A tracked duct cleaning robot needs the floor and two sides of its sealed hull, 100 a year, for wet and greasy ducts. Measured from the middle of its underside, the track units bear on the sides 85 mm to left and right; each has a 34 mm spigot on its drive axle, 92 mm forward and 27.4 mm up, four M3 screws 20.8 mm before and behind that axle and 12 mm above and below it, and four M4 screws at 42 mm forward and 36.5 mm back, also 12 mm above and below the axle's height. O-rings on the sides' inner faces seal all these holes: they lie in the drive housings, which carry the spigots and take the M3 screws, and under the heads of the M4 screws. Separate end walls close the hull with their outer faces 125 mm to front and rear, a frame lies on top at 93 mm, motors and a circuit board stand on studs welded to the floor, and a 300 N pull on the rear wall must reach the tracks.

The tub has to place two track units and stay tight, so I want few seams. One blank of 2 mm mild steel, laser cut and folded to a U, gives floor and sides without a joint along the bottom. The ends stay open, so the end walls can slip between the sides and be welded.

Strength doesn't set the thickness: 300 N over about 700 mm² of section is under 1 MPa. Two millimetres welds easily and takes studs on the floor.

The bends have a 2 mm inside radius, equal to the sheet. All holes are cut in the flat, in the same blank for both sides: 34.2 mm for the spigots, 3.4 mm for the M3 screws and 4.5 mm for the M4. The spigots locate the track units, so the screw holes can be loose. Powder coat goes on after welding, against water and grease. A coat of 0.06 to 0.1 mm would take 0.12 to 0.2 mm off the spigot holes, which have only 0.2 mm of play, so they are plugged for coating and the studs are capped. The holes' bare edges are greased when the track units go on.

The model, in build123d:

```python
"""Hull tub."""

import math
from build123d import *

CLEAR = {3: 3.4, 4: 4.5, 5: 5.5, 6: 6.6, 8: 8.5}  # clearance holes
DECK_T = 3
DECK_TOP = 113
DECK_Z = DECK_TOP - DECK_T
DECK_SPACER = (4.3, 7, 2)
HULL_L = 250
HULL_W = 170
HULL_T = 2
HULL_BEND = 2
HULL_BOTTOM = 11
FRAME_T = 4
FRAME_TOP = DECK_Z - DECK_SPACER[2]
HULL_TOP = FRAME_TOP - FRAME_T
CHAIN_PITCH = 9.525
TEETH = 17
TAB_TOP = 6.5
PAD_T = 6
PITCH_R = CHAIN_PITCH / 2 / math.sin(math.pi / TEETH)
AXLE_Z = PITCH_R + TAB_TOP + PAD_T
DRIVE_X = 92
POSTS = [(x - DRIVE_X, z) for x in (-36.5, 42) for z in (-12, 12)]  # from the drive axle
SPIGOT_D = 34
HOUSING_SCREWS = [(24 * math.cos(math.radians(a)), 24 * math.sin(math.radians(a))) for a in (30, 150, 210, 330)]


def side_wall_holes():
    """(x, z, diameter) of the holes in each side of the hull; z counts from the duct's floor, 11 below the tub's underside."""
    holes = [((0, 0), SPIGOT_D + 0.2)] + [(p, CLEAR[3]) for p in HOUSING_SCREWS] + [(p, CLEAR[4]) for p in POSTS]
    return [(DRIVE_X + x, AXLE_Z + z, d) for (x, z), d in holes]


height = HULL_TOP - HULL_BOTTOM
with BuildPart() as tub:
    for inset, mode in ((0, Mode.ADD), (HULL_T, Mode.SUBTRACT)):
        with BuildSketch(Plane.YZ) as section:
            with Locations((0, inset)):
                Rectangle(HULL_W - 2 * inset, height - inset, align=(Align.CENTER, Align.MIN))
            fillet(section.vertices().group_by(Axis.Y)[0], HULL_BEND + HULL_T - inset)
        extrude(amount=HULL_L / 2, both=True, mode=mode)
    with BuildSketch(Plane.XZ):
        for x, z, d in side_wall_holes():
            with Locations((x, z - HULL_BOTTOM)):
                Circle(d / 2)
    extrude(amount=HULL_W, both=True, mode=Mode.SUBTRACT)

result = tub.part
```
